Wanted: the shaft for a small rubber wheel that feeds playing cards. Datum: the wheel's middle, with minus z toward the motor.

It runs in two plastic bushes of 5 mm bore, one from z -41 to -36 and one from 32 to 37. The wheel's hub has a 5 mm bore from z -18 to 10 and an M3 set screw at z -14.2. A coupler takes the driven end from z -41.2 outward; its socket is 7.3 deep, with an M3 set screw at z -45. To change the wheel's rubber, the shaft is drawn out toward the motor through both bushes and the wheel.

The motor stalls at 0.08 N m, and the cards press on the wheel with 1.2 N. The wheel should run true within 0.1 mm. Dry indoor use, two pieces a year.

Stiffness is no problem at 1.2 N; running true and sliding out are what count. The shaft is a plain bar 4.95 mm in diameter from end to end, ground to size, which leaves 0.05 mm of play in the 5 mm bores. Free-cutting steel machines easily, and blackening is enough protection in a dry room.

Torque passes through two milled flats, 2 mm from the axis. One runs from the driven end to z -41.2, inside the coupler; the other is 6 mm long under the wheel's set screw. Marks left by the screws stay below the round surface, so they cannot jam in the bushes when the shaft is drawn. Both flats end clear of the bushes, where the shaft stays fully round.

It runs from z -48.5 to 42, 90.5 mm in all, and each end has a 0.4 mm chamfer to find its way through the bores.

CAD program (OpenSCAD, mm):

```openscad
// Axle. z = 0 in the wheel's middle; the driven end points to -z. It is round in both bushes.

$fn = 96;

TOWER_W = 80;
FACE_Y = TOWER_W / 2;
AXLE_D = 4.95;  // runs in 5 mm bushes
AXLE_FLAT = 2;  // the flat's distance from the axis
AXLE_FREE = 42;  // its ends, from the wheel's middle
AXLE_DRIVEN = 48.5;
AXLE_CHAMFER = 0.4;
BUSH_T = 1;
END_PLAY = 0.2;  // at each end of the coupler, which locates the axle between bush and motor shaft
COLLAR_L = 8;
SET_SCREW_IN = 3.8;
TYRE_W = 20;
COLLAR_END = TYRE_W / 2 + COLLAR_L;
WHEEL_FLAT_AT = COLLAR_END - SET_SCREW_IN;  // under the collar's set screw
WHEEL_FLAT_L = 6;
COUPLER_Y = FACE_Y + BUSH_T + END_PLAY;
eps = 0.01;

// A round bar from z = 0 up, chamfered at both ends.
module bar(d, l, c) {
    rotate_extrude()
        polygon([[0, 0], [d / 2 - c, 0], [d / 2, c], [d / 2, l - c], [d / 2 - c, l], [0, l]]);
}

// Cuts a flat on the +y side between two heights.
module flat(z0, z1) {
    translate([-AXLE_D, AXLE_FLAT, z0])
        cube([2 * AXLE_D, AXLE_D - AXLE_FLAT, z1 - z0]);
}

difference() {
    translate([0, 0, -AXLE_DRIVEN])
        bar(AXLE_D, AXLE_DRIVEN + AXLE_FREE, AXLE_CHAMFER);
    flat(-AXLE_DRIVEN - eps, -COUPLER_Y);  // flat in the coupler
    flat(-WHEEL_FLAT_AT - WHEEL_FLAT_L / 2, -WHEEL_FLAT_AT + WHEEL_FLAT_L / 2);  // flat in the wheel's collar
}
```
